- Job: the link between shoulder and elbow of a robot that carries 500 kg.
- Datum: the shoulder axis and the face of its reducer's carrier. The elbow axis is parallel, 1,300 mm away, with its carrier face in the same plane. The arm's body lies on one side of that plane.
- Shoulder carrier: 400 mm pilot, 24 M16 on a 350 mm circle. Elbow carrier: 304 mm pilot, 18 M16 on 260 mm.
- A counterbalance pulls up to 98 kN on a 60 mm pin, pressed in 80 mm deep. The pin is 240 mm from the shoulder axis, 98° from the line to the elbow; its socket's face is 114 mm out from the datum plane.
- Crash buffers push with 155 kN at 330 mm radius from the shoulder and 115 kN at 255 mm from the elbow.
- Each joint's two buffers sit back to back on one lug, on the reducers' side of the datum plane: at the shoulder 20° from the line to the elbow, toward the pin; at the elbow on the line to the shoulder. Each lug also takes an M16 x 1.5 gauge cartridge, which finds the joint's zero.
- Static moment: 25.4 kN m at the shoulder, 10.4 at the elbow.
- Two conduit clamps ride on the outer side.
- 800 a year.

One closed box between two discs resists both bending and the twist of a load that hangs to one side. A cored sand casting in ductile iron gives that box in one piece, with the pin boss and buffer lugs cast on.

The outline tapers from 516 mm at the shoulder to about 308 mm past the middle, where the depth is 177 mm and the walls are 20 mm. The moment there is about 15 kN m. Taken as a rectangular tube with a modulus of 1.37 million mm³, the section sees 11 N/mm². Stiffness, not strength, sets the walls.

Under the carrier screws the iron is 40 mm thick. Only a ring of each hub bears and is machined. Two 96 mm openings in the outer face carry the core and let the sand out; plugs close them. Both hubs are faced from the same side, which helps to keep their axes parallel. The outside is painted, with the fits masked.

CAD program (build123d, mm):

```python
"""Link arm. The origin is on the shoulder axis, x runs to the elbow and y along the axes.

The datum plane, with both carriers' faces, is y = -240; the arm's body lies beyond it, toward -y.
"""

import math
from bisect import bisect
from collections import namedtuple
from functools import cache
from itertools import accumulate
from build123d import *

X, Y, Z = Vector(1, 0, 0), Vector(0, 1, 0), Vector(0, 0, 1)


def spot(point, out, across=None):
    """A place on a face: z points out of the metal, x along `across`."""
    return Location(Plane(point, across or (Y if abs(out.X) > 0.9 else X), out))


def under(place, depth):
    """The place on the other side of a wall of that depth."""
    return place * Pos(0, 0, -depth) * Rot(180, 0, 0)


def ring(place, circle, angles):
    """Places on a bolt circle; a count spaces them evenly, astride the x axis."""
    angles = [(k + 0.5) * 360 / angles for k in range(angles)] if isinstance(angles, int) else angles
    return [place * Rot(0, 0, a) * Pos(circle / 2, 0, 0) for a in angles]


def grid(place, xs, ys=(0,)):
    return [place * Pos(x, y, 0) for x in xs for y in ys]


LINK_LENGTH = 1300
STOCK = 3
LEAD_IN = 0.8
PITCH = {3: 0.5, 4: 0.7, 5: 0.8, 6: 1, 8: 1.25, 10: 1.5, 12: 1.75, 16: 2, 20: 2.5, 24: 3}
CLEAR = {3: 3.4, 4: 4.5, 5: 5.5, 6: 6.6, 8: 9, 10: 11, 12: 13.5, 16: 17.5, 20: 22, 24: 25}
Buffer = namedtuple("Buffer", "name d length m stud")
MAIN_BUFFER = Buffer("Main crash buffer", 50, 80, 10, 12)
ELBOW_BUFFER = Buffer("Elbow crash buffer", 40, 60, 10, 12)
Reducer = namedtuple("Reducer", "name od case_circle case_count case_m spigot lip flange0 flange1 guide hub hub_circle hub_count hub_m hub_thread race seat plate disc hold gear pins pin_circle pin_d throw cranks module bore")
MAIN = Reducer("Main", 540, 505, 24, 16, 470, 8, 55, 100, 16, 400, 350, 24, 16, 28, 388, 448, 62, 34, 38, 20, 48, 410, 14, 2.9, 117, 3, 0)
ELBOW = Reducer("Elbow", 420, 390, 24, 16, 356, 8, 40, 75, 16, 304, 260, 18, 16, 28, 292, 334, 50, 31, 30, 16, 48, 308, 11, 2.2, 87.75, 2.25, 0)
PILOT = 5
HUB_WALL = 40  # under the carrier screws
LINK_Y = -240  # faces of the carriers at the shoulder (A2) and the elbow (A3)
PIN_Y = -354
PLUG_D = 96
LINK_PARTING, LINK_WALL, LEVER, LEVER_ANGLE = 295, 20, 240, 8
LINK_ROWS = [(x, front, rear, 245, outer, (3.5, 6), LINK_PARTING) for x, front, rear, outer in [
    (-258, -258, 258, 342), (70, -250, 256, 350), (200, -212, 228, 385), (360, -168, 194, 425), (600, -142, 174, 432),
    (850, -138, 170, 422), (1080, -160, 178, 402), (1230, -190, 192, 388), (1495, -195, 195, 382)]]
LINK_HUBS = [(spot((0, LINK_Y, 0), Y), MAIN), (spot((LINK_LENGTH, LINK_Y, 0), Y), ELBOW)]
LEVER_END = Pos((Z * LEVER).rotate(Axis.Y, -LEVER_ANGLE))
LEVER_PIN = LEVER_END * spot((0, PIN_Y, 0), -Y)
Stop = namedtuple("Stop", "reducer radius lug half buffer blocks t dowel lead zero")
STOPS = dict(A2=Stop(MAIN, 330, -20, 56, MAIN_BUFFER, (15, 195), 40, 20, 14, 25), A3=Stop(ELBOW, 255, 180, 36, ELBOW_BUFFER, (285, 30), 25, 16, 4, 30))
LUG_FACE = 28
STOP_LUGS = [(seat * Rot(0, 0, s.lug) * Pos(s.radius, 0, 0), s) for (seat, _), s in zip(LINK_HUBS, STOPS.values())]
LINK_PLUGS = [spot((570, -432, 16), -Y), spot((740, -428, 16), -Y)]
PIN_D = 60
PIN_DEPTH = 80
PIN_SOCKET, PIN_FLOOR = PIN_DEPTH + 2, 23  # the keeper's screw runs through the pin into the floor of its socket
CLAMP_SCREWS = grid(Location(), [0], (-42, 42))
LINK_CLAMPS = [spot((440, -440, 14), -Y), spot((960, -422, 14), -Y)]
Drilled = namedtuple("Drilled", "at d depth tap pitch ream", defaults=(0, 0, False))
Milled = namedtuple("Milled", "at w h r depth rise fit", defaults=(0, STOCK + 2, False))


def tapped(places, m, length, pitch=0):
    pitch = pitch or PITCH[m]
    return [Drilled(p, m, length + 3 * pitch, length, pitch) for p in places]


def passing(places, m, wall):
    return [Drilled(p, CLEAR[m], wall + 1) for p in places]


def faced(place, d, rise=STOCK + 2):
    return Milled(place, d, d, d / 2, 0, rise)


def bored(place, d, depth, fit=True):
    return Milled(place, d, d, d / 2, depth, 1, fit)


def turned(profile):
    """A solid of revolution about z through the points (r, z); a third number rounds that corner."""
    with BuildPart() as solid:
        with BuildSketch(Plane.XZ) as half:
            Polygon(*[p[:2] for p in profile], align=None)
            for r, z, radius in [p for p in profile if len(p) > 2]:
                fillet(half.vertices().sort_by_distance((r, z, 0))[0], radius)
        revolve(axis=Axis.Z)
    return solid.part.solid()


def tube(d, z0, z1, bore=0):
    return turned([(bore / 2, z0), (d / 2, z0), (d / 2, z1), (bore / 2, z1)])


def slab(w, h, r, z0, z1, taper=0):
    """A block with round corners from z0 to z1, which narrows on the way by `taper`."""
    with BuildPart() as block:
        with BuildSketch(Plane.XY.offset(z0)):
            SlotOverall(w, h) if h == 2 * r else RectangleRounded(w, h, r) if r else Rectangle(w, h)
        extrude(amount=z1 - z0, taper=taper)
    return block.part.solid()


@cache
def drill_shape(d, depth, tap, pitch):
    r = (d - pitch) / 2
    thread = [(d / 2, 0.5), (d / 2, -tap), (r, -tap)] if tap else [(r, 0.5)]
    return turned([(0, 0.5), *thread, (r, -depth), (0, -depth - 0.6 * r)])


def mill_shape(cut):
    if cut.w != 2 * cut.r:
        return slab(cut.w, cut.h, cut.r, -cut.depth, cut.rise)
    mouth = [(cut.r, -LEAD_IN), (cut.r + LEAD_IN + cut.rise, cut.rise)] if cut.fit else [(cut.r, cut.rise)]
    return turned([(0, -cut.depth), (cut.r, -cut.depth), *mouth, (0, cut.rise)])


def machine(features):
    """Takes milled faces and drilled holes out of the piece that is being built."""
    for cut in [f for f in features if isinstance(f, Milled)]:
        add(cut.at * mill_shape(cut), mode=Mode.SUBTRACT, clean=False)
    if holes := [f.at * drill_shape(*f[1:5]) for f in features if isinstance(f, Drilled)]:
        add(holes, mode=Mode.SUBTRACT, clean=False)


def hub_seat(seat, r):
    """The pilot, the screw holes and the face under the heads for a reducer's carrier."""
    rim, back = seat * Pos(0, 0, PILOT), under(seat, HUB_WALL)
    return [faced(rim, r.hub + 64), bored(rim, r.hub, PILOT), faced(back, r.hub_circle + 30), *passing(ring(seat, r.hub_circle, r.hub_count), r.hub_m, HUB_WALL)]


def plug_seat(place):
    return [faced(place, PLUG_D + 14, 10), bored(place, PLUG_D, 14)]


def pin_socket(place, face):
    return [faced(place, face), bored(place, PIN_D, PIN_SOCKET), *tapped([place * Pos(0, 0, -PIN_SOCKET)], 12, PIN_FLOOR + 4)]


def clamp_seats(places):
    return [f for p in places for f in (Milled(p, 56, 128, 12), *tapped([p * s for s in CLAMP_SCREWS], 8, 15))]


def clamp_pads(places, height):
    return [p * Rot(0, 0, 90) * slab(118, 46, 23, -height, STOCK, 3) for p in places]


def section(x, y0, y1, z0, z1, above, below, mid, slope):
    """A full oval across x, widest at `mid`; both halves lean in from there by the draft."""
    y, half, edges = (y0 + y1) / 2, (y1 - y0) / 2, []
    for high, power in ((z1 - mid, above), (z0 - mid, below)):
        lean = min(slope * abs(high), 0.6 * half)
        turns = [k * math.pi / 400 for k in range(401)]
        rise = [abs(math.sin(t)) ** (2 / power) if 0 < k < 400 else 0 for k, t in enumerate(turns)]
        fine = [complex(y + (half - lean * r) * math.copysign(abs(math.cos(t)) ** (2 / power), math.cos(t)), mid + high * r) for t, r in zip(turns, rise)]
        run = [0, *accumulate(abs(b - a) for a, b in zip(fine, fine[1:]))]
        marks = [(bisect(run, s := run[-1] * k / 12) - 1, s) for k in range(1, 12)]
        points = [fine[0], *(fine[i] + (fine[i + 1] - fine[i]) * (s - run[i]) / (run[i + 1] - run[i]) for i, s in marks), fine[-1]]
        ways = [Vector(0, -lean, way * high).normalized() * (run[-1] / 12) for way in (1, -1)]
        edges.append(Edge.make_spline([Vector(x, p.real, p.imag) for p in points], ways, parameters=list(range(13)), scale=False))
    return Wire(edges)


def barrel_end(row, depth):
    """Rows that close an end as a barrel about z."""
    x, y0, y1, z0, z1, *rest, mid = row
    y, out = (y0 + y1) / 2, []
    for f in (0.12, 0.2, 0.3, 0.4, 0.5, 0.6, 0.7, 0.8, 0.87, 0.93, 0.97, 0.99, 1):
        fz = 1 - (1 - f) ** 4 * 0.5
        out.append((x + depth * (1 - math.sqrt(1 - f * f)), y + (y0 - y) * f, y + (y1 - y) * f, mid + (z0 - mid) * fz, mid + (z1 - mid) * fz, *rest, mid))
    return out


def even(rows, count):
    """Rows at even steps, on curves that pass through the given ones and never overshoot them."""
    steps = [math.hypot(b[0] - a[0], max(abs(v - u) for u, v in zip(a[1:], b[1:]))) for a, b in zip(rows, rows[1:])]
    rates = [[(v - u) / h for u, v in zip(a, b)] for a, b, h in zip(rows, rows[1:], steps)]
    slopes = [rates[0], *([2 * p * q / (p + q) if p * q > 0 else 0 for p, q in zip(a, b)] for a, b in zip(rates, rates[1:])), rates[-1]]
    out = []
    for i in range(count):
        s, k = i * sum(steps) / (count - 1), 0
        while k < len(steps) - 1 and s > steps[k]:
            s, k = s - steps[k], k + 1
        t, h = s / steps[k], steps[k]
        out.append([(1 + 2 * t) * (1 - t) ** 2 * a + t * (1 - t) ** 2 * h * p + t * t * (3 - 2 * t) * b + t * t * (t - 1) * h * q for a, b, p, q in zip(rows[k], rows[k + 1], slopes[k], slopes[k + 1])])
    return out


def body(rows, at, wall=0, barrels=None, count=20, draft=2):
    """A smooth solid along x through rows (x, y0, y1, z0, z1, fullness, parting); with `wall`, the room inside it."""
    rows = [(x, y0 + wall, y1 - wall, z0 + wall, z1 - wall, *(n if isinstance(n, tuple) else (n, n)), mid) for x, y0, y1, z0, z1, n, mid in rows]
    if barrels:
        rows = barrel_end(rows[0], barrels[0]) + rows[1:-1] + barrel_end(rows[-1], -barrels[1])[::-1]
    return Solid.make_loft([at * section(*r, math.tan(math.radians(draft))) for r in even(rows, count)])


def link_form():
    with BuildPart() as form:
        add(body(LINK_ROWS, Plane.XZ, barrels=(258, 195), count=44), clean=False)
        middle = -LINK_PARTING - PIN_Y
        add(LEVER_PIN * turned([(0, STOCK), (58, STOCK), (64, -middle), (61, -middle - 46, 12), (0, -middle - 46)]), clean=False)
        for seat, r in LINK_HUBS:
            # Only a ring of the hub's wall bears, and is machined
            pad = PILOT + STOCK
            add(seat * turned([(0, -30), (r.hub / 2 + 28, -30), (r.hub / 2 + 18, pad), (0, pad)]), clean=False)
            add(seat * turned([(0, pad - 12), (r.hub_circle / 2 - 36, pad - 12), (r.hub_circle / 2 - 24, pad + 1), (0, pad + 1)]), mode=Mode.SUBTRACT, clean=False)
        add([place * slab(66, 2 * s.half + 12, 16, -LINK_PARTING - LINK_Y - 0.5, 64, 1.5) for place, s in STOP_LUGS], clean=False)
        add([*clamp_pads(LINK_CLAMPS, 25), *(p * turned([(0, STOCK), (58, STOCK), (66, -16), (0, -16)]) for p in LINK_PLUGS)], clean=False)
    return form.part


def link_hub_cores():
    """The recesses for the heads of the carriers' screws; the socket of the lever pin keeps its wall."""
    floor = -HUB_WALL - STOCK
    shoulder, elbow = (seat * turned([(0, -220), (c + 40, -220), (c + 32, floor, 10), (c - 24, floor), (c - 36, floor + 12), (0, floor + 12)]) for seat, r in LINK_HUBS for c in [r.hub_circle / 2])
    return [shoulder - LEVER_PIN * tube(PIN_D + 36, -90, STOCK - 1), elbow]


def link_core():
    with BuildPart() as core:
        add(body(LINK_ROWS[1:-1], Plane.XZ, LINK_WALL), clean=False)
        add([seat * tube(r.hub_circle + 122, -250, 50) for seat, r in LINK_HUBS], mode=Mode.SUBTRACT, clean=False)
        add([p * tube(PLUG_D - 2 * STOCK, -50, 60) for p in LINK_PLUGS], clean=False)
    return core.part


LINK_BUFFERS = {s.buffer: [place * spot((0, k * s.half, s.reducer.flange0 - s.t / 2), Y * k) for k in (1, -1)] for place, s in STOP_LUGS}
LINK_GAUGES = [place * spot((LUG_FACE, 0, s.reducer.flange0 - s.t / 2), X) for place, s in STOP_LUGS]
LINK_TOOLING = [p for seat, _ in LINK_HUBS for p in grid(seat, (-55, 55), (-55, 55))]  # holes for the milling fixture
LINK_CUTS = [
    *passing(LINK_TOOLING, 6, HUB_WALL), *(f for seat, r in LINK_HUBS for f in hub_seat(seat, r)), *pin_socket(LEVER_PIN, 140),
    *(Milled(place * Pos(0, k * (s.half + 12), 6), 100, 24, 11, rise=62) for place, s in STOP_LUGS for k in (1, -1)), *(f for b, places in LINK_BUFFERS.items() for f in tapped(places, b.m, b.stud + 3)),
    *(Milled(place * Pos(LUG_FACE + 12, 0, 6) * Rot(0, 0, 90), 2 * s.half + 24, 24, 11, rise=62) for place, s in STOP_LUGS), *(Drilled(p, 16, 64, 16, 1.5) for p in LINK_GAUGES),
    *(f for p in LINK_PLUGS for f in plug_seat(p)), *clamp_seats(LINK_CLAMPS)]

with BuildPart() as link:
    add(link_form(), clean=False)
    add([link_core(), *link_hub_cores()], mode=Mode.SUBTRACT, clean=False)
    machine(LINK_CUTS)

result = link.part
```
